- Fixed half of a robot arm's shoulder: it holds the bearings, and a belt rolls round its top to drive the elbow.
- Datum: underside of the lower bearing, z up.
- Inside: two 30 x 42 x 7 bearings with ground spacers between, a stack 46 mm tall. A separate cap, 60 mm outside with four M3 screws on a 51 mm circle, clamps it from below.
- It hangs from a collar's roof at z 15, which has a 60 mm bore, six M3 screws from above on a 72 mm circle and, at 30° on that circle, a 3.02 mm slip hole for a 3 mm dowel that is pressed into this part.
- Belt: HTD 3M, 9 mm wide, centred at z 43, on 60 teeth clocked to the dowel.
- A rotating hub passes at z 49.5.
- Loads: 6 N m tilt; 5 N m peak on the teeth.
- Quantity: 300 a year.

Two bearings in two parts would add their errors, so both sit in one bore of 41.98 mm, cut in a single chucking. The part is turned from 6061-T6; holes and teeth follow on the mill.

A 2 mm lip at the top stops the upper outer ring. The lower end of the housing stops 0.2 mm short of the bearing stack, so the cap presses the rings against the lip. No turned length then affects the preload.

The teeth are cut straight into the top 10 mm. That saves a separate pulley, and about 6 mm of wall remains between groove and bore. The grooves are clocked to the dowel hole, because they set where the arm points.

An 82 mm flange, 6 mm thick, seats under the roof with threads for the six screws. Above it a 59.96 mm spigot centres the part in the collar.

The model, in CadQuery:

```python
"""Shoulder housing. Holds both of the shoulder's bearings in one bore; its top is the pulley that the first belt rolls round."""

import math
import cadquery as cq

COLLAR_ROOF = 495
HOUSING_Z, HOUSING_TOP, HOUSING_D, HOUSING_CIRCLE, HOUSING_FLANGE_T = 480, 528, 60, 72, 6
HOUSING_LIP, LIP_BORE, SHOULDER_CAP_CIRCLE, CAP_GRIP = 2, 38.5, 51, 0.2  # the housing ends short of its bearings, so that the cap clamps their outer rings against the lip
ARM_TEETH = (60, 30)
BELTS = {3: (0.381, 1.28, 0.8), 2: (0.254, 0.75, 0.38)}  # HTD 3M and GT2: land under the pitch line, groove depth, back over the pitch line
METRIC = {2.5: (0.45, 2.9, 5), 3: (0.5, 3.4, 6.5), 4: (0.7, 4.5, 8), 5: (0.8, 5.5, 9.5), 6: (1, 6.6, 11), 10: (1.5, 11, 18)}
PLAY, TIGHT = 0.04, 0.02  # off each pilot, and off each hole that takes a press fit
PIN = 3


def polar(r, angle, x=0, y=0):
    return x + r * math.cos(math.radians(angle)), y + r * math.sin(math.radians(angle))


def tapped(body, places, m, depth):
    """Blind threads, drilled three pitches deeper."""
    body = body.copyWorkplane(places).circle(m / 2).cutBlind(depth)
    drill = round(m - METRIC[m][0] + 0.001, 1)
    return body.copyWorkplane(places).circle(drill / 2).cutBlind(depth + 3 * METRIC[m][0])


def corners(profile):
    """Radius and height of a turned profile's corners; it is given as (diameter, height) or (diameter, height, chamfer)."""
    points, out = [cq.Vector(p[0] / 2, p[1]) for p in profile], []
    for k, (p, given) in enumerate(zip(points, profile)):
        near = points[k - 1], points[(k + 1) % len(points)]
        out += [p + (q - p).normalized() * given[2] for q in near] if len(given) > 2 else [p]
    return [(p.x, p.y) for p in out]


def pitch_r(teeth, pitch=3):
    return teeth * pitch / (2 * math.pi)


def tip_d(teeth, pitch=3):
    return 2 * (pitch_r(teeth, pitch) - BELTS[pitch][0])


def grooves(teeth, z, height, pitch=3, start=0):
    """The round-bottomed grooves of a toothed pulley."""
    return (
        cq.Workplane(origin=(0, 0, z))
        .polarArray(tip_d(teeth, pitch) / 2 - BELTS[pitch][1] + 2, start, 360, teeth)
        .slot2D(4, pitch * 2 / 3)
        .extrude(height)
    )


HOUSING_DOWEL = polar(HOUSING_CIRCLE / 2, 30)
HOUSING_H = HOUSING_TOP - HOUSING_Z
HOUSING_SEAT = COLLAR_ROOF - HOUSING_Z
BIG_TIP = tip_d(ARM_TEETH[0])
TOOTH_FACE = 10
SHOULDER_SEAT = 42 - TIGHT
SHOULDER_HOUSING = [(SHOULDER_SEAT, CAP_GRIP, 0.4), (HOUSING_D, CAP_GRIP, 0.5), (HOUSING_D, HOUSING_SEAT - HOUSING_FLANGE_T), (82, HOUSING_SEAT - HOUSING_FLANGE_T, 0.5), (82, HOUSING_SEAT, 0.5),
                    (HOUSING_D - PLAY, HOUSING_SEAT), (HOUSING_D - PLAY, HOUSING_H - TOOTH_FACE, 0.4), (BIG_TIP, HOUSING_H - TOOTH_FACE), (BIG_TIP, HOUSING_H), (LIP_BORE, HOUSING_H, 0.4),
                    (LIP_BORE, HOUSING_H - HOUSING_LIP), (SHOULDER_SEAT, HOUSING_H - HOUSING_LIP)]
SHOULDER_CAP_SCREWS = [polar(SHOULDER_CAP_CIRCLE / 2, angle) for angle in (45, 135, 225, 315)]

housing = (
    cq.Workplane("XZ")
    .polyline(corners(SHOULDER_HOUSING))
    .close()
    .revolve(360, (0, 0, 0), (0, 1, 0))
    .cut(grooves(ARM_TEETH[0], HOUSING_H - TOOTH_FACE, TOOTH_FACE))
)

flange = cq.Workplane(origin=(0, 0, HOUSING_SEAT))
housing = (
    housing.copyWorkplane(flange)
    .polarArray(HOUSING_CIRCLE / 2, 0, 360, 6)
    .hole(3, HOUSING_FLANGE_T)
    .copyWorkplane(flange)
    .pushPoints([HOUSING_DOWEL])
    .hole(PIN - TIGHT, HOUSING_FLANGE_T)
)

underside = cq.Workplane(origin=(0, 0, CAP_GRIP))
for d, depth in ((3, 7), (round(3 - METRIC[3][0] + 0.001, 1), 7 + 3 * METRIC[3][0])):  # blind threads, drilled three pitches deeper
    housing = housing.copyWorkplane(underside).pushPoints(SHOULDER_CAP_SCREWS).circle(d / 2).cutBlind(depth)

result = housing
```
